- Link between the shoulder and elbow of a robot arm.
- Datum: shoulder axis, and the robot's middle plane (y = 0). The elbow axis is parallel, 610 mm up.
- Both reducer outputs face the link at y = 51. Shoulder: 126 mm diameter, nine M10 on a 102 mm circle. Elbow: 94 mm, nine M8 on 74 mm. The screws stand in threes, 23° apart; with the link upright the middle ones are at the back and 120° to each side of it. Each output also has an 8 mm hole at the back, at radius 31.5 and 23.5, for a diamond pin that is pressed into the link.
- Buffers to be struck at the ends of travel. Shoulder: 30 mm wide, radius 101, y = 43, faces 168.5° forward and 103.5° back from straight up. Elbow: 25 mm wide, radius 82, y = 41.
- The shoulder turns the link 155° forward and 90° back from straight up. The elbow turns 145° up and 85° down; its buffers then stand 22.5° from the line to the shoulder.
- Peak torque: 1,350 N m at the shoulder, 612 N m at the elbow.
- A 26 mm cable conduit runs up the outer side.
- Splash; low deflection matters. 1,000 a year.

Deflection at the tool matters more than strength here, so I take ductile iron in a closed box. It is cored in sand, 38 mm deep with walls of 7 mm in its two faces and 8 mm at its sides, and narrows from 146 to 122 mm toward the elbow, where the moment is smaller. The full 1,350 N m at the first core hole would give only about 22 MPa.

The core rests on two prints, which leave 48 mm holes in the inner face. The outer face keeps its wall there, but for an 8 mm fixture hole and two M6 threads at each place, and carries pads for the conduit's clamps.

Each hub has a machined recess 6 mm deep that centres on the reducer's output, and an 18 mm plate under the screw heads. The screws go in from the outer side.

Curved lugs reach in to y = 28 at the shoulder and y = 24 at the elbow to meet the buffers. The shoulder's lug takes 1,350 / 0.101 = 13.4 kN at 21 mm from the arm's face. On a 26 × 42 mm root that is about 37 MPa. But the core leaves only 7 mm of wall behind that root, so a rib ties the lug to the hub; with the wall it is 25 mm deep and 32 mm wide. Taken alone, it sees 13.4 kN × 17 mm = 228 N m in bending, or 53 MPa, and 13.4 kN × 15.5 mm = 208 N m in twist, which with the direct shear makes about 72 MPa. Ductile iron, which yields at 250 MPa or more, bears that. The lug spans 24°, so it touches its buffer 1.5° past the range.

The part in build123d (millimetres):

```python
"""Lower arm."""

import functools
import math
from collections import namedtuple
from build123d import *

X, Y, Z = Vector(1, 0, 0), Vector(0, 1, 0), Vector(0, 0, 1)
CUT = Mode.SUBTRACT
ARM_LENGTH = 610
DRAFT = 1.5
STOCK = 2.5
LEAD_IN = 0.5
PITCH = {3: 0.5, 4: 0.7, 5: 0.8, 6: 1, 8: 1.25, 10: 1.5, 12: 1.75}
CLEARANCE = {3: 3.4, 4: 4.5, 5: 5.5, 6: 6.6, 8: 9, 10: 11}
HEAD = {3: (5.5, 2.5), 4: (7, 3), 5: (8.5, 4), 6: (10, 5), 8: (13, 6), 10: (16, 8), 12: (18, 10)}  # ISO 4762: diameter, key
NOTCH, NOTCH_DEPTH = 4, 1.5  # at the zero of an axis two notches stand in line
Motor = namedtuple("Motor", "label name frame pilot circle hole screw flange body length shaft shaft_length key torque peak grams plugs")
Plug = namedtuple("Plug", "along across size reach outlet cable")  # behind the flange, beside the middle, ..., the cable's height and diameter
MOTOR_100 = Motor("Motor 2 kW", "AC servo motor 2 kW 200 V, 100 frame", 100, 95, 115, 6.6, 6, 14, 158, 194, 19, 45, 6, 6.37, 19.1, 6600,
                  (Plug(88, -16, 32, 112, 100, 9), Plug(178, -14, 26, 92, 80, 6)))
MOTOR_80 = Motor("Motor 1 kW", "AC servo motor 1 kW 200 V, 80 frame", 80, 70, 90, 5.5, 5, 10, 128, 157, 19, 35, 6, 3.18, 9.55, 3900,
                 (Plug(104, -10, 22, 58, 50, 6), Plug(138, 12, 18, 55, 48, 6)))
Cycloid = namedtuple("Cycloid", "label name flange spigot back circle screw output output_circle output_screw ratio rated limit motor reach grams")
CYCLOID_55 = Cycloid("Cycloid 55", "cycloidal reducer size 55, 121:1", 170, 142, 36, 156, 6, 126, 102, 10, 121, 540, 1350, MOTOR_100, 67, 8600)
CYCLOID_25 = Cycloid("Cycloid 25", "cycloidal reducer size 25, 105:1", 134, 112, 26, 122, 5, 94, 74, 8, 105, 245, 612, MOTOR_80, 47, 4200)
OUTPUT_FACE = 32
OUTPUT_SPIGOT = 6
OUTPUT_PLATE = 18
DOWEL, DOWEL_OUT = (8, 16), 5  # a diamond pin of this size clocks a carrier, once the spigot has entered
EARTH_PAD = 15
EARTH_STOCK = 2
SEAT_Y = 19
ZERO_PIN_Y = 37  # with the arm upright, its zero, a pin drops through a pointer on the shoulder into the arm's lug
ARM_INNER, ARM_OUTER, ARM_WALL, ARM_EDGE = 64, 102, 7, 10
ARM_ROOT, ARM_TIP, ARM_BOSSES, BOSS_RISE = 73, 61, (77, 67), 2
CORE_HOLES, CORE_HOLE = (217, 432), 48
LUG_FACE, LUG_STEP = 28, 4
LUG_2, LUG_3 = (87, 113, 12), (70, 95, 21)  # inner and outer radius, half angle
CLAMP_PAD = 5
CLAMP_PITCH = 54
CLAMP_WIDTH = 20
ARM_EARTH, ARM_DRAIN, HUB_DIMPLE = (40, 150), (-44, 89), 36  # x, z; x, z; diameter
HUB_POCKET = 13  # from the carrier's screws to the wall round them; their seat runs out in its fillet, and so leaves no square edge


def plane(origin, up, across=X):
    return Plane(origin=origin, x_dir=across, z_dir=up)


def flipped(p):
    return plane(p.origin, -p.z_dir, p.x_dir)


ARM_SEAT_2, ARM_SEAT_3 = plane((0, SEAT_Y, 0), Y), plane((0, SEAT_Y, ARM_LENGTH), Y)


def polar(radius, angle):
    return (radius * math.cos(math.radians(angle)), radius * math.sin(math.radians(angle)))


def corners(x, y, at=(0, 0)):
    return [(at[0] + i * x, at[1] + j * y) for i, j in ((1, 1), (-1, 1), (-1, -1), (1, -1))]


def output_holes(c):
    return [polar(c.output_circle / 2, post + k) for post in (0, 120, 240) for k in (-23, 0, 23)]


def carrier_pin(c):
    return [(c.output / 4, 0)]


CLAMP_HOLES = [(-CLAMP_PITCH / 2, 0), (CLAMP_PITCH / 2, 0)]
Side = namedtuple("Side", "plane features")
Recess = namedtuple("Recess", "name d top floor rough fit at sized lead", defaults=(0, False, (0, 0), True, LEAD_IN))  # rough: the hole that is there before
LineBore = namedtuple("LineBore", "name d top floor")  # a seat that was roughed from the far side is sized from this one
Spigot = namedtuple("Spigot", "name d outer top floor lead", defaults=(0,))  # a ring is cut away round d; lead: the length of a 30 degree lead-in
Rim = namedtuple("Rim", "name d cutter block top floor")  # cut to d all round, but for a block on -x
Pocket = namedtuple("Pocket", "name corners radius top floor")
Slot = namedtuple("Slot", "name points width top floor")
BackFace = namedtuple("BackFace", "name d top floor hole")  # the far end of a hole is faced through it
BackSeats = namedtuple("BackSeats", "name points d top floor hole")  # the same, for the seats of screws
Holes = namedtuple("Holes", "name kind points d top depth pitch", defaults=(None,))  # kind: drilled, tapped, reamed, flat or sunk


def tap_drill(h):
    """Diameter and depth of the hole that is drilled for a thread."""
    pitch = h.pitch or PITCH[h.d]
    return round(h.d - pitch + 0.001, 1), h.depth + 2.5 * pitch


def drill_point(d):
    return d / 2 / math.tan(math.radians(59))


def turned(points):
    """A solid of revolution about z from (radius, z) corners."""
    points = [p for p, q in zip(points, points[1:] + points[:1]) if math.dist(p, q) > 1e-6]
    return Solid.revolve(Face(Wire.make_polygon([(r, 0, z) for r, z in points])), 360, Axis.Z)


def rod(d, z0, z1, at=(0, 0)):
    return Solid.make_cylinder(d / 2, abs(z1 - z0), Plane((*at, min(z0, z1))))


def outline(points, radius=0):
    """A polygon with round corners; radius: one for all, or {index of the corner: radius}."""
    wire = Wire.make_polygon(points)
    face = Face(wire) if Face(wire).normal_at().Z > 0 else Face(Wire.make_polygon(points[::-1]))
    if not isinstance(radius, dict):
        return face.fillet_2d(radius, face.vertices()) if radius else face
    for k, r in radius.items():
        face = face.fillet_2d(r, [face.vertices().sort_by_distance((*points[k], 0))[0]])
    return face


def oblong(width, height, radius, at=(0, 0)):
    return outline(corners(width / 2, height / 2, at), radius)


def disc(d, at=(0, 0)):
    return Face(Wire.make_circle(d / 2, Plane((*at, 0))))


def belt_shape(r0, r1, span):
    """Two circles, at the origin and at (span, 0), and the tangents that join them."""
    a = math.degrees(math.acos((r0 - r1) / span))
    p, q = Vector(*polar(r0, a)), Vector(*polar(r1, a)) + X * span
    low = lambda v: Vector(v.X, -v.Y)
    return Face(Wire([Edge.make_line(q, p), Edge.make_three_point_arc(p, (-r0, 0), low(p)), Edge.make_line(low(p), low(q)),
                      Edge.make_three_point_arc(low(q), (span + r1, 0), q)]))


def slot(start, end, width):
    way = Vector(*end) - Vector(*start)
    return Pos(*start) * Rot(0, 0, math.degrees(math.atan2(way.Y, way.X))) * belt_shape(width / 2, width / 2, way.length)


def sector(inner, outer, half, radius, middle=0):
    """A part of a ring, with round corners."""
    arcs = [Edge.make_three_point_arc(*(polar(r, middle + way * k * half) for k in (-1, 0, 1))) for r, way in ((outer, 1), (inner, -1))]
    face = Face(Wire([arcs[0], Edge.make_line(arcs[0] @ 1, arcs[1] @ 0), arcs[1], Edge.make_line(arcs[1] @ 1, arcs[0] @ 0)]))
    return face.fillet_2d(radius, face.vertices()) if radius else face


def prism(face, z0, z1):
    return Solid.extrude(face.moved(Pos(0, 0, z0)), Z * (z1 - z0))


def across(face, y0, y1):
    """A prism along y from an outline that is drawn in x and z."""
    return Plane.XZ * prism(face, -y0, -y1)


def drafted(face, up, down=0, edge=0, angle=DRAFT):
    """A boss that tapers up and down from the parting, in which its outline lies; edge rounds its far ends."""
    halves = []
    for height, way in ((up, 1), (down, -1)):
        if height:
            half = Solid.extrude_taper(face, Z * height, angle)
            half = half.fillet(edge, half.faces().sort_by(Axis.Z)[-1].edges()) if edge else half
            halves.append(half if way > 0 else half.mirror(Plane.XY))
    return halves[0].fuse(*halves[1:]) if halves[1:] else halves[0]


def rounded_turn(points, radii):
    """A solid of revolution whose corners are rounded; radii: {index of the corner: radius}."""
    return Solid.revolve(Plane.XZ * outline(points, radii), 360, Axis.Z)


def blend(builder, radius):
    """Rounds the corner where the shape that was added last meets the rest."""
    fillet(builder.edges(Select.NEW), radius)


def rim_end(f):
    """The angle from +x at which the cutter stops beside the block."""
    return 180 - math.degrees(math.asin((f.block + f.cutter) / (f.d + f.cutter)))


def cutters(f):
    """What a machined feature takes away."""
    if isinstance(f, Recess):
        r, c = f.d / 2, f.lead * f.fit
        return [Pos(*f.at) * turned([(0, f.floor), (r, f.floor), (r, f.top - c), (r + c, f.top), (0, f.top)])]
    if isinstance(f, Spigot):
        r, c = f.d / 2, f.lead * math.tan(math.radians(30))
        return [turned([(r, f.floor), (f.outer / 2, f.floor), (f.outer / 2, f.top), (r - c, f.top), (r, f.top - f.lead)])]
    if isinstance(f, Rim):
        ends = [rod(f.cutter, f.floor, f.top, polar((f.d + f.cutter) / 2, way * rim_end(f))) for way in (1, -1)]
        return [prism(sector(f.d / 2, f.d / 2 + f.cutter, rim_end(f), 0), f.floor, f.top), *ends]
    if isinstance(f, Slot):
        return [prism(slot(*f.points, f.width), f.floor, f.top)]
    if isinstance(f, Pocket):
        return [prism(outline(f.corners, f.radius), f.floor, f.top)]
    if isinstance(f, (BackFace, LineBore)):
        return [rod(f.d, f.floor, f.top)]
    if isinstance(f, BackSeats):
        return [rod(f.d, f.floor, f.top, p) for p in f.points]
    r, end = f.d / 2, f.top - f.depth
    if f.kind == "tapped":
        d, depth = tap_drill(f)
        shape = [(r, f.top), (r, end), (d / 2, end), (d / 2, f.top - depth), (0, f.top - depth - drill_point(d))]
    elif f.kind == "sunk":
        shape = [(r, f.top), (0, f.top - r)]
    else:
        shape = [(r, f.top), (r, end), (0, end - drill_point(f.d) * (f.kind != "flat"))]
    hole = turned([(0, f.top), *shape])
    return [Pos(*p) * hole for p in f.points]


def machine(*sides):
    """Cuts the features of these sides from the part that is being built."""
    for side in sides:
        for feature in side.features:
            add([side.plane * tool for tool in cutters(feature)], mode=CUT, clean=False)


def earth_stud(seat, pad=EARTH_PAD):
    """A boss is faced and tapped for an earth terminal; its face is left bare."""
    return Side(seat, [Holes("earth face", "flat", [(0, 0)], pad + 2, 8, 8), Holes("earth screw", "tapped", [(0, 0)], 5, 0, 10)])


def output_seat(c, seat, face):
    """Where a link sits on a cycloidal reducer's carrier."""
    return Side(flipped(seat.offset(OUTPUT_FACE)), [
        Recess("boss face", face, OUTPUT_SPIGOT + STOCK + 1, OUTPUT_SPIGOT, c.output - 2 * STOCK),
        Recess("carrier seat", c.output, OUTPUT_SPIGOT, 0, 0, True)])


def output_screws(c, seat):
    return Side(flipped(seat.offset(OUTPUT_FACE)), [
        Holes("carrier screws", "drilled", output_holes(c), CLEARANCE[c.output_screw], 0, OUTPUT_PLATE + 1),
        Holes("carrier dowel", "reamed", carrier_pin(c), DOWEL[0], 0, DOWEL[1] - DOWEL_OUT + 0.5)])


def grease_outlet(seat):
    """Grease goes in on the motor's side of a reducer, passes the gears, and leaves through the middle of its carrier."""
    return Side(seat.offset(OUTPUT_FACE + OUTPUT_PLATE), [Holes("grease outlet", "tapped", [(0, 0)], 10, 0, OUTPUT_PLATE + 2, 1)])


def output_back(c, seat, rough=0, beyond=None):
    """beyond: how much wider than the screws' circle it is faced, if more than their heads need."""
    return Side(seat.offset(OUTPUT_FACE + OUTPUT_PLATE), [Recess("screw seats", c.output_circle + (beyond or HEAD[c.output_screw][0] + 3), STOCK + 1, 0, rough)])


ARM_PARTING = (ARM_INNER + ARM_OUTER) / 2
ARM_ENDS = [(CYCLOID_55, ARM_SEAT_2, ARM_BOSSES[0]), (CYCLOID_25, ARM_SEAT_3, ARM_BOSSES[1])]
CLAMP_SEATS = [plane((0, ARM_OUTER + CLAMP_PAD, z), Y) for z in CORE_HOLES]
ARM_STUD = plane((ARM_EARTH[0], ARM_OUTER + CLAMP_PAD, ARM_EARTH[1]), Y)
ARM_INSIDE = [
    *(output_seat(c, seat, 2 * boss + 2) for c, seat, boss in ARM_ENDS), *(output_screws(c, seat) for c, seat, _ in ARM_ENDS),
    Side(plane((0, LUG_FACE - LUG_STEP, ARM_LENGTH), -Y), [Slot("zero notch", [(0, -LUG_3[0]), (0, -LUG_3[1] + 5)], NOTCH, 1, -NOTCH_DEPTH)])]
ARM_OUTSIDE = [
    *(output_back(c, seat, HUB_DIMPLE, 2 * HUB_POCKET - 2) for c, seat, _ in ARM_ENDS), earth_stud(ARM_STUD),
    *(Side(seat, [Holes("clamp screws", "tapped", CLAMP_HOLES, 6, 0, 15)]) for seat in CLAMP_SEATS),
    Side(plane((ARM_DRAIN[0], ARM_OUTER, ARM_DRAIN[1]), Y), [Holes("drain", "drilled", [(0, 0)], 8, 0, ARM_WALL + 2)])]
ARM_FIXINGS = [Side(seat, [Holes("fixture holes", "drilled", [(0, 0)], 8, 0, CLAMP_PAD + ARM_WALL + 1)]) for seat in CLAMP_SEATS]
ARM_JIG = [*(grease_outlet(seat) for _, seat, _ in ARM_ENDS),
           Side(plane((0, ZERO_PIN_Y, LUG_2[1] + 1), Z), [Holes("zero pin", "drilled", [(0, 0)], CLEARANCE[4], 0, 10)])]


def lug(sizes, middle, height):
    """A curved stop lug, which grows by its draft toward the root."""
    def rim(grow, z):
        return sector(sizes[0] - grow, sizes[1] + grow, sizes[2] + math.degrees(grow / sizes[0]), 3 + grow, middle).outer_wire().moved(Pos(0, 0, z))

    return Solid.make_loft([rim(height * math.tan(math.radians(DRAFT)), 0), rim(0, height)], ruled=True)


@functools.cache
def arm_skin():
    parting, half = Plane.XZ.offset(-ARM_PARTING), ARM_OUTER - ARM_PARTING
    boss_height = ARM_PARTING - (SEAT_Y + OUTPUT_FACE - OUTPUT_SPIGOT - STOCK)
    with BuildPart() as skin:
        add(parting * drafted(Rot(0, 0, 90) * belt_shape(ARM_ROOT, ARM_TIP, ARM_LENGTH), half, half, ARM_EDGE))
        for z, boss in zip((0, ARM_LENGTH), ARM_BOSSES):
            add(parting * Pos(0, z) * rounded_turn([(0, -half - BOSS_RISE), (boss - 0.5, -half - BOSS_RISE), (boss, 0), (boss - 1.1, boss_height),
                                                    (0, boss_height)], {1: ARM_EDGE}))
            blend(skin, 3)
        add(parting * lug(LUG_2, 90, ARM_PARTING - LUG_FACE))
        add(parting * Pos(0, ARM_LENGTH) * lug(LUG_3, -90, ARM_PARTING - LUG_FACE))
        add([parting * Pos(0, z) * lug((boss - 5, sizes[0] + 6, sizes[2] - 1.2), way, boss_height - STOCK - 1) for z, boss, sizes,
             way in zip((0, ARM_LENGTH), ARM_BOSSES, (LUG_2, LUG_3), (90, -90))])
        add(parting * Pos(0, ARM_LENGTH) * lug((LUG_3[0] + 2, LUG_3[1] - 7, LUG_3[2] - 1.5), -90, ARM_PARTING - LUG_FACE + LUG_STEP))
        add(Plane.XZ.offset(-ARM_INNER - 1) * drafted(outline([(-11, 116), (11, 116), (0, 138)], 2), 2.8))  # zero mark
        add([parting * drafted(oblong(CLAMP_PITCH + 22, CLAMP_WIDTH + 6, 6, (0, z)), 0, half + CLAMP_PAD) for z in CORE_HOLES])
        add(ARM_STUD.offset(-CLAMP_PAD - 1) * drafted(disc(EARTH_PAD), CLAMP_PAD + 1 + EARTH_STOCK))
    return skin.part


@functools.cache
def arm_room():
    width = lambda z: ARM_ROOT + (ARM_TIP - ARM_ROOT) * z / ARM_LENGTH - ARM_WALL - 1
    low, high = ARM_BOSSES[0] + 4, ARM_LENGTH - ARM_BOSSES[1] - 4
    with BuildPart() as room:
        add(across(outline([(width(low), low), (width(high), high), (-width(high), high), (-width(low), low)], 14), ARM_INNER + ARM_WALL, ARM_OUTER - ARM_WALL))
        fillet(room.faces().filter_by(Axis.Y).edges(), 5)
        flaring = [(0, -ARM_PARTING), (CORE_HOLE / 2, -ARM_PARTING), (CORE_HOLE / 2, -ARM_INNER - 2), (CORE_HOLE / 2 + 3, 1 - ARM_INNER), (0, 1 - ARM_INNER)]
        add([Plane.XZ * Pos(0, z) * turned(flaring) for z in CORE_HOLES])
    return room.part


def screw_pockets():
    floor, top = OUTPUT_FACE + OUTPUT_PLATE + STOCK, ARM_OUTER + BOSS_RISE + 1 - SEAT_Y
    dimple = [(0, floor - STOCK), (HUB_DIMPLE / 2, floor - STOCK), (HUB_DIMPLE / 2 + STOCK, floor)]
    return [seat * rounded_turn([*dimple, (c.output_circle / 2 + HUB_POCKET, floor), (c.output_circle / 2 + HUB_POCKET + 1, top), (0, top)], {3: 3}) for c, seat, _ in ARM_ENDS]


def carrier_pockets():
    """Each has a sump in the middle, where the old grease gathers."""
    mouth, floor, sump = OUTPUT_FACE - 12, OUTPUT_FACE - STOCK, OUTPUT_FACE + 6
    return [seat * turned([(0, mouth), (c.output / 2 - 2, mouth), (c.output / 2 - 3, floor), (13, floor), (12, sump), (0, sump)]) for c, seat, _ in ARM_ENDS]


with BuildPart() as arm:
    add(arm_skin())
    add([*screw_pockets(), *carrier_pockets(), arm_room()], mode=CUT)
    machine(*ARM_FIXINGS, *ARM_OUTSIDE, *ARM_INSIDE, *ARM_JIG)

result = arm.part
```
